Design the cap that closes the outer face of a robot wrist against dust. It lies in a round recess 173 mm across and 1 mm deep, with four M4 threads on a 158 mm circle at 45° to the wrist's upright centreline. Under it are nine sunk M10 screw heads, which end 0.5 mm below the recess floor, and four open 6.6 mm holes on a 136 mm circle. A grease nipple on the centre rises 4.5 mm above the recess floor, and a grease gun must reach it with the cap on. There is no load beyond knocks. We build 300 wrists a year.

Everything but the nipple lies below the recess floor, so a flat disc will do. It is laser-cut from 2 mm mild steel, tumbled and painted.

The disc is 172 mm across, which leaves 0.5 mm all round in the recess for paint and for lining up the screws. It stands 1 mm proud, so its edge is half sheltered by the recess. Four 4.5 mm holes take the M4 screws. A 20 mm hole in the middle lets the grease gun's coupler onto the nipple, whose tip stands 2.5 mm outside the cap, so greasing needs no screwdriver. The rest of the disc covers the screw heads and the four open holes.

The model, in CadQuery:

```python
"""Wrist cap."""

import cadquery as cq

WRIST_CAP_D, WRIST_CAP_T = 172, 2
WRIST_CAP_BOLTS = (4, 158, 45)  # number, pitch circle diameter, start angle

n, pcd, start = WRIST_CAP_BOLTS

result = (
    cq.Workplane("XY")
    .circle(WRIST_CAP_D / 2)
    .circle(20 / 2)
    .extrude(WRIST_CAP_T)
    .faces(">Z")
    .workplane(origin=(0, 0, WRIST_CAP_T))
    .polarArray(pcd / 2, start, 360, n)
    .hole(4.5)
)
```
